- Piston rod of a crusher's cylinder. The rod hangs from the frame, and the barrel moves 296 mm along it.
- Datum: centre of its upper eye; depths run down the axis.
- Frame: lugs 140 mm apart; roof 109 mm above the datum. Two bushes for the pin need a 125 mm bore, and grease from an M10 × 1 nipple into the gap between them.
- Hoses: two G1 ends arrive on one side, 80 mm below the datum and 60 mm apart.
- Gland: seals for a 180 mm rod, passed on from the piston end. With the cylinder retracted, its wiper reaches up to 110 mm below the datum.
- Piston: from 503 to 593 mm; 140 mm bore for 28 mm, then M130 × 3.
- One hose feeds the space below the piston, the other the space above it, at 32 MPa.
- Load: 1,900 kN push, 1,090 kN pull.
- Scratching dust outside.
- 300 a year.

Both oil lines have to run inside the rod. Two 40 mm ways, 30 mm to each side of the axis, are drilled from the piston end. One stays open below the piston. The other is plugged there, and a 22 mm cross hole lets its oil out above. The hole lies in a neck 175 mm across, so seals pass it without touching its edge.

I turn the rod from 42CrMo4 bar, induction harden it against scratches, then grind and chrome it. Beside the eye the bore leaves 7,970 mm² for the pull: 1,090,000 / 7,970 = 137 MPa. The thread's 125.5 mm undercut is worse off. Oil creeps between piston and shoulder as far as the spigot's seal, so it presses on the 275 mm piston down to 140 mm, and on the plug in the 40 mm way: 32 × π/4 × (275² − 140² + 40²) = 1,450,000 N, and 1,450,000 / 9,860 = 147 MPa.

The head is 200 mm across and milled to 138 mm between the lugs. A flat on its side takes both hose ends. The oil ways behind them lie 4 mm lower than the ports, which keeps 10.5 mm of steel under the eye's bore.

The model, in build123d:

```python
"""Rod."""

import math
from build123d import *

def tan(angle):
    return math.tan(math.radians(angle))


M10_FINE = (10, 1, 9)
M42_FINE = (42, 2, 40)
G_ONE, PORT_THREAD, PORT_DEPTH = (33.25, 2.309, 30.75), 20, 24  # ISO 228 pipe thread; how deep a port is tapped and drilled
EYE_BORE = 125
EYE_HALF = 69
ROD_D = 180
PISTON_TOP = 503
PISTON_LENGTH = 90
SPIGOT_D, SPIGOT_LENGTH, PISTON_THREAD, SPIGOT_GROOVE = 140, 26, (130, 3), (131.8, -8, -18)  # oil above the piston, as far in as the spigot's seal, loads the thread with 1410 kN and shears it with 90 MPa
ROD_HEAD_D, ROD_HEAD_LENGTH, ROD_HEAD_ROOT, ROD_END = 200, 105, 3, PISTON_TOP + PISTON_LENGTH
ROD_PORT, ROD_PORT_Y, ROD_PORT_FACE, ROD_PORT_FLAT, ROD_NIPPLE = 80, 30, 80, 54, 35
ROD_NECK_D, ROD_NECK = 175, 26  # the seals pass over the cross hole in this neck without touching it
HOSE_BORE = 22
UP = (0, 0, 1)
FRONT = (0, -1, 0)
RIGHT = (1, 0, 0)
LEFT = (-1, 0, 0)


def outline(corners):
    """The face inside corners (x, y, radius)."""
    if sum(a[0] * b[1] - a[1] * b[0] for a, b in zip(corners, corners[1:] + corners[:1])) < 0:
        corners = corners[::-1]
    with BuildSketch() as sketch:
        with BuildLine():
            FilletPolyline(*[c[:2] for c in corners], radius=[c[2] for c in corners], close=True)
        make_face()
    return sketch.face()


def box_corners(width, height, radius, x=0, y=0):
    return [(x + i * width / 2, y + j * height / 2, radius) for i, j in ((-1, -1), (1, -1), (1, 1), (-1, 1))]


def facing(at, way):
    return Location(Plane(at, z_dir=way))


def prism(corners, plane, reach):
    """An outline drawn out to both sides of its plane."""
    with BuildPart() as part:
        extrude(outline(corners), amount=reach, both=True)
    return part.solid().moved(plane.location)


def turned(profile):
    """A solid of revolution about Z; the profile lists (diameter, z)."""
    with BuildPart() as part:
        with BuildSketch(Plane.XZ):
            Polygon(*[(d / 2, z) for d, z in profile], align=None)
        revolve(axis=Axis.Z)
    return part.solid()


def ring(bore, outside, top, bottom):
    return turned([(bore, top), (outside, top), (outside, bottom), (bore, bottom)])


def hole(at, along, d, depth):
    return {"at": list(at), "along": list(along), "d": d, "depth": depth}


def tapped(at, along, thread, length, depth=None):
    """A tapped hole; without a depth it is drilled three pitches past its thread."""
    major, pitch, core = thread
    return {**hole(at, along, core, depth or math.ceil(length + 3 * pitch)), "tap": major, "pitch": pitch, "tap_depth": length}


def drilled(holes):
    """What drills with a point of 118 degrees, and taps after them, take away."""
    cuts = []
    for h in holes:
        d, depth = h["d"], h["depth"]
        mouth = [(h["tap"], 0), (h["tap"], h["tap_depth"]), (d, h["tap_depth"])] if "tap" in h else [(d, 0)]
        cuts.append(turned([(0, 0), *mouth, (d, depth), (0, depth + d / 2 / tan(59))]).moved(facing(h["at"], h["along"])))
    return cuts


def bored(at, along, d, depth):
    """A bore or counterbore with a flat floor."""
    return ring(0, d, 0, depth).moved(facing(at, along))


def lead_in(at, along, d, size=1):
    """The chamfer at a bore's mouth."""
    return turned([(0, 0), (d + 2 * size, 0), (d - 2, size + 1), (0, size + 1)]).moved(facing(at, along))


SPIGOT_START, THREAD_START = -PISTON_TOP, -PISTON_TOP - SPIGOT_LENGTH
ROD_OUTSIDE = [
    (PISTON_THREAD[0] - 5, -ROD_END), (PISTON_THREAD[0], 2.5 - ROD_END), (PISTON_THREAD[0], THREAD_START), (SPIGOT_D - 2.1, THREAD_START), (SPIGOT_D - 0.1, THREAD_START + 3),
    (SPIGOT_D - 0.1, SPIGOT_START), (ROD_NECK_D - 2, SPIGOT_START), (ROD_NECK_D, SPIGOT_START + 1), (ROD_NECK_D, SPIGOT_START + ROD_NECK), (ROD_D, SPIGOT_START + ROD_NECK + 7),
    (ROD_D, -ROD_HEAD_LENGTH), (ROD_HEAD_D, 10 - ROD_HEAD_LENGTH),
]
ROD_GROOVES = [(PISTON_THREAD[0] - 4.5, THREAD_START, THREAD_START - 8), (SPIGOT_GROOVE[0], SPIGOT_START + SPIGOT_GROOVE[1], SPIGOT_START + SPIGOT_GROOVE[2])]
ROD_HOLES = [
    hole((0, -ROD_PORT_Y, -ROD_END), UP, M42_FINE[2], ROD_END - ROD_PORT - 6),
    tapped((0, ROD_PORT_Y, -ROD_END), UP, M42_FINE, 20, ROD_END - ROD_PORT - 6),
    hole((0, ROD_NECK_D / 2, SPIGOT_START + ROD_NECK / 2 + 1), FRONT, HOSE_BORE, 50),
    *[tapped((-ROD_PORT_FACE, y, -ROD_PORT), RIGHT, G_ONE, PORT_THREAD, PORT_DEPTH) for y in (-ROD_PORT_Y, ROD_PORT_Y)],
    *[hole((-ROD_PORT_FACE, y, -ROD_PORT - 4), RIGHT, HOSE_BORE, ROD_PORT_FACE) for y in (-ROD_PORT_Y, ROD_PORT_Y)],
    tapped((ROD_HEAD_D / 2, 0, -ROD_NIPPLE), LEFT, M10_FINE, 10, 56),
]

with BuildPart() as rod:
    with BuildSketch(Plane.XZ):
        with BuildLine():
            Polyline((0, ROD_HEAD_D / 2), (0, -ROD_END), *[(d / 2, z) for d, z in ROD_OUTSIDE], (ROD_HEAD_D / 2, 0))
            CenterArc((0, 0), ROD_HEAD_D / 2, 0, 90)
        make_face()
    revolve(axis=Axis.Z)
    add([ring(root, SPIGOT_D + 2, top, bottom) for root, top, bottom in ROD_GROOVES], mode=Mode.SUBTRACT)
    for side in (1, -1):
        add(prism(box_corners(40, 300, ROD_HEAD_ROOT, side * (EYE_HALF + 20), 150 - ROD_HEAD_LENGTH), Plane.YZ, ROD_HEAD_D), mode=Mode.SUBTRACT)
        add(lead_in((0, side * EYE_HALF, 0), (0, -side, 0), EYE_BORE), mode=Mode.SUBTRACT)
    add(prism(box_corners(40, ROD_PORT_FLAT, ROD_HEAD_ROOT, -ROD_PORT_FACE - 20, -ROD_PORT), Plane.XZ, ROD_HEAD_D), mode=Mode.SUBTRACT)
    add(bored((0, 80, 0), FRONT, EYE_BORE, 160), mode=Mode.SUBTRACT)
    add(drilled(ROD_HOLES), mode=Mode.SUBTRACT)

result = rod.part
```
